Background: the rear end of a drone's frame is held together by an upper and a lower plate, 60 mm apart. This is the lower one. Datum: the aircraft's centre, x across, y toward the tail; everything is mirrored in x.

- End beam: M6 bolts at x 72 and 130, y 315.
- Side rail: M6 at x 165, y 272 and 294; an 8 mm shear pin at x 165, y 253, which takes 2.9 kN at full thrust.
- Arm root: centred at x 195.9, y 317.5, pointing 37 degrees off the x axis. M6 screws 16 mm along and 21 mm across from that centre, 8 mm shear pins 21 mm across, and a 24 mm cable exit in the middle.
- Each root pulls outward with 4.4 kN at full thrust.
- Electronics case below: it uses the plate as its lid and seals on 116 x 80 mm around y 329. M3 screws at x 61.5, y 294 and 364.
- Camera bracket: M4 at x 20, y 390. Cover tabs: M3 at x 40, y 390.2.
- A cable way, 26 x 40 mm, at x 84, y 351.
- Battery: slides in from above between the rails, and reaches x 124 and y 282.
- Wet, with farm chemicals; 400 a year.

All the joints lie in one plane, so a flat gusset does the work. I cut it by laser from 3 mm 6061-T6 sheet, which needs no tool at 400 a year, and anodise it.

The rail pins set the thickness. Each takes 2.9 kN alone, so it bears with 2,900 / (8 x 3.04) = 119 MPa, under half of the sheet's yield strength of 276 MPa. At each arm root two pins share 4.4 kN, so each bears with 2,200 / (8 x 3.04) = 90 MPa. The M6 holes are 6.6 mm and would let the root slip, so the pin holes, drilled in a jig, carry the shear. The M3 holes are tapped straight into the sheet, which gives six turns of thread and saves loose nuts above the closed case.

The outline follows the loads: a wing under each root, a short tail along each rail to reach its shear pin, and a nose for the camera bracket and cover tabs. Inner corners have radii up to 20 mm. Both cable windows lie outside the case's seal, so no hole opens into the case. The root's cable exit is 26 mm, 1 mm clear of the root's own hole all round.

The model, in build123d:

```python
"""Rear lower deck."""

from collections import namedtuple
from math import cos, radians, sin
from build123d import *

Z = Vector(0, 0, 1)
SIDES = (1, -1)
UP = (Align.CENTER, Align.CENTER, Align.MIN)
PITCH = {3: 0.5, 4: 0.7, 5: 0.8, 6: 1.0, 8: 1.25, 16: 1.5, 24: 1.5, 33: 2}
CLEAR = {3: 3.4, 4: 4.5, 5: 5.5, 6: 6.6, 8: 8.4}
Bore = namedtuple("Bore", "at way d depth kind", defaults=["drill"])
ARM_Z = 672
ARM_ANGLE = 37
HINGE_X, HINGE_Y = 255, 362
BOX_W = 30
BOX_H = 60
RAIL_X = 165
RAIL_IN, RAIL_OUT = RAIL_X - BOX_W / 2, RAIL_X + BOX_W / 2
FRAME_BOTTOM = ARM_Z - BOX_H / 2
BEAM_Y = 315
BEAM_BOLT_X = (-130, -72, 72, 130)
RAIL_BOLT_Y, RAIL_PIN_Y = (272, 294), 253  # the pin takes the 2.9 kN with which a rotor's moment shears each deck
DECK_T, DECK_EDGE, DECK_TAIL = 3.04, 286, 241
DECK_INNER = [(RAIL_IN, DECK_EDGE, 20), (RAIL_IN, DECK_TAIL, 4), (RAIL_OUT, DECK_TAIL, 4)]
UPPER_WING = [(184, 288, 20), (224, 322, 5), (208, 345, 8)]
LOWER_WING = [(RAIL_OUT + 2, 270, 6), (233, 309, 6), (198, 356, 8)]
DECK_NOSE = {"front upper": [(100, 420, 20)], "rear upper": [(100, 400, 20)],
             "front lower": [(172, 385, 20), (106, 430, 20)], "rear lower": [(102, 407, 20)]}
UPPER_WINDOW_X, LOWER_WINDOW_X, WINDOW_Y, WINDOW = 118, 84, 351, (26, 40, 6)  # cable ways
DECK_BOLTS = [(x, BEAM_Y) for x in BEAM_BOLT_X] + [(s * RAIL_X, y) for s in SIDES for y in RAIL_BOLT_Y]
CABLE_EXIT_X, CABLE_EXIT_D = -74, 24
ROOT_SCREW_X, ROOT_ROWS = (-90, -58), {"upper": (0,), "lower": (21, -21)}
ROOT_SCREWS = {level: [(x, y) for x in ROOT_SCREW_X for y in rows] for level, rows in ROOT_ROWS.items()}
ROOT_DOWELS = {level: [(CABLE_EXIT_X, y) for y in rows] for level, rows in ROOT_ROWS.items()}
DOWEL_D = 8
SKIN = 2  # wall of the formed covers
CANOPY_DRAFT = 3
CANOPY_FACETS = {
    "front": [((0, 440, 605), 90, CANOPY_DRAFT), ((110, 440, 605), 54, CANOPY_DRAFT), ((0, 432, 753), 90, 75), ((0, 0, 788), 0, 90)],
    "rear": [((0, 415, 608), 90, CANOPY_DRAFT), ((106, 415, 608), 66, CANOPY_DRAFT), ((0, 409, 734), 90, 72), ((0, 0, 758), 0, 90)]}
HORN_AT = (143, 352)
CANOPY_SCREW = {"front": (1, 147, 690), "rear": (0, 40, 655)}  # facet, x, z
TAB_SCREW = 21
RADAR_Y = {"front": 410, "rear": 390}
RADAR_SCREW_X = 20
BOARD_Y = 329
CASE_SCREWS = [(sx * 61.5, sy * 35) for sx in SIDES for sy in SIDES]
SOCKET_SCREWS = [(s * 55, 293) for s in SIDES]
BUS_Y = (340, 362)
BUS_POST_X = 80
HOOD, HOOD_Y, HOOD_EAR, HOOD_SCREW_X = (210, 50, 32), sum(BUS_Y) / 2, 6, 50
HOOD_SCREWS = [(s * HOOD_SCREW_X, HOOD[1] / 2 + HOOD_EAR) for s in SIDES]
PILOT_Y = 393
DAMPERS = [(sx * 44, sy * 15) for sx in SIDES for sy in SIDES]
BOXES = {"Flight controller": ((70, 40, 20), (0, PILOT_Y)), "Weighing hub": ((66, 62, 22), (0, 336)),
         "RTK unit": ((36, 40, 16), (84, 380)), "Receiver": ((36, 44, 14), (-84, 380))}
BOX_EAR = (5, 3)


def toward(heading, rise=0):
    return Vector(cos(radians(heading)) * cos(radians(rise)), sin(radians(heading)) * cos(radians(rise)), sin(radians(rise)))


def both(half):
    """A whole outline from its right half."""
    return half + [(-p[0], *p[1:]) for p in half[::-1] if p[0]]


def outline(points):
    """A closed sketch through (x, y) or (x, y, corner radius)."""
    if sum(a[0] * b[1] - a[1] * b[0] for a, b in zip(points, points[1:] + points[:1])) < 0:
        points = points[::-1]
    with BuildSketch() as sketch:
        Polygon(*[p[:2] for p in points], align=None)
        for x, y, radius in (p for p in points if len(p) == 3):
            fillet(sketch.vertices().sort_by_distance((x, y, 0))[0], radius)
    return sketch.sketch


def rod(start, way, d, length, mode=Mode.ADD):
    with Locations(Plane(start, z_dir=way)):
        Cylinder(d / 2, length, align=UP, mode=mode)


def tap_drill(d):
    return round(d - PITCH[d] + 0.01, 1)


def ream_drill(d):
    return round(d - 0.2, 1)


def cut_holes(holes):
    for hole in holes:
        if hole.kind == "lead-in":
            with Locations(Plane(hole.at, z_dir=hole.way)):
                Cone(hole.d / 2 + hole.depth, hole.d / 2 - hole.depth, 2 * hole.depth, align=UP, mode=Mode.SUBTRACT)
        else:
            rod(hole.at, hole.way, hole.d, hole.depth, Mode.SUBTRACT)
        if hole.kind == "tap":
            rod(hole.at, hole.way, tap_drill(hole.d), hole.depth + 3 * PITCH[hole.d], Mode.SUBTRACT)
        if hole.kind == "blind ream":
            rod(hole.at, hole.way, ream_drill(hole.d), hole.depth + 1, Mode.SUBTRACT)


def from_arm(x, y):
    """From the plan of the rear arm on the +x side, x outward from its hinge, to the plate's plan."""
    p = Vector(HINGE_X, HINGE_Y) + toward(ARM_ANGLE) * x + toward(ARM_ANGLE + 90) * y
    return p.X, p.Y


def canopy_spot(end, x, z, facet=0):
    """A place on a canopy's outer face: z points out of it, y up along it."""
    point, heading, rise = CANOPY_FACETS[end][facet]
    n = toward(heading, rise)
    y = point[1] - (n.X * (abs(x) - point[0]) + n.Z * (z - point[2])) / n.Y
    n = toward(heading if x >= 0 else 180 - heading, rise)
    return Plane((x, y, z), x_dir=Z.cross(n), z_dir=n)


def canopy_screws(end):
    facet, x, z = CANOPY_SCREW[end]
    return [canopy_spot(end, s * x, z, facet) for s in SIDES]


def tab_height(end):
    return (canopy_screws(end)[0].offset(-SKIN).origin.Z - FRAME_BOTTOM) / cos(radians(CANOPY_DRAFT))


def tab_places(end):
    """Where the heel of each canopy tab stands on the lower deck; x points outward."""
    return [Plane(p.offset(-SKIN).origin - p.y_dir * tab_height(end), x_dir=(p.z_dir.X, p.z_dir.Y, 0), z_dir=Z).location for p in canopy_screws(end)]


def box_screws(name):
    (length, _, _), (x, y) = BOXES[name]
    return [(x + s * (length / 2 + BOX_EAR[0]), y) for s in SIDES]


def deck_holes(which):
    end, level = which.split()
    taps = []
    if level == "lower":
        taps += [(*tuple((place * Pos(-TAB_SCREW, 0)).position)[:2], 3) for place in tab_places(end)]
    if which == "rear lower":
        taps += [(x, BOARD_Y + y, 3) for x, y in CASE_SCREWS]
    if which == "rear upper":
        taps += [(x, y, 3) for x, y in SOCKET_SCREWS] + [(x, HOOD_Y + y, 3) for x, y in HOOD_SCREWS]
    if which == "front upper":
        taps += [(x, PILOT_Y + y, 3) for x, y in DAMPERS] + [(x, y, 3) for name in list(BOXES)[1:] for x, y in box_screws(name)]
    return ([Bore((x, y, DECK_T), -Z, d, DECK_T, "tap through") for x, y, d in taps]
            + [Bore((x, y, DECK_T), -Z, DOWEL_D, DECK_T) for x, y in both([from_arm(*p) for p in ROOT_DOWELS[level]] + [(RAIL_X, RAIL_PIN_Y)])])


which = "rear lower"

end, level = which.split()
upper = level == "upper"
root_screws = [from_arm(*p) for p in ROOT_SCREWS[level]]
with BuildPart() as plate:
    with BuildSketch():
        add(outline(both(DECK_INNER + (UPPER_WING if upper else LOWER_WING) + DECK_NOSE[which])))
        with Locations(*DECK_BOLTS, *both(root_screws)):
            Circle(CLEAR[6] / 2, mode=Mode.SUBTRACT)
        with Locations(*both([(UPPER_WINDOW_X if upper else LOWER_WINDOW_X, WINDOW_Y)])):
            RectangleRounded(*WINDOW, mode=Mode.SUBTRACT)
        if not upper:
            with Locations(*both([from_arm(CABLE_EXIT_X, 0)])):
                Circle(CABLE_EXIT_D / 2 + 1, mode=Mode.SUBTRACT)
            with Locations(*both([(RADAR_SCREW_X, RADAR_Y[end])])):
                Circle(CLEAR[4] / 2, mode=Mode.SUBTRACT)
        if which == "front upper":
            with Locations(*both([HORN_AT])):
                Circle(CLEAR[4] / 2, mode=Mode.SUBTRACT)
        if which == "rear upper":
            with Locations(*both([(BUS_POST_X, y) for y in BUS_Y])):
                Circle(CLEAR[5] / 2, mode=Mode.SUBTRACT)
    extrude(amount=DECK_T)
    cut_holes(deck_holes(which))

result = plate.part
```
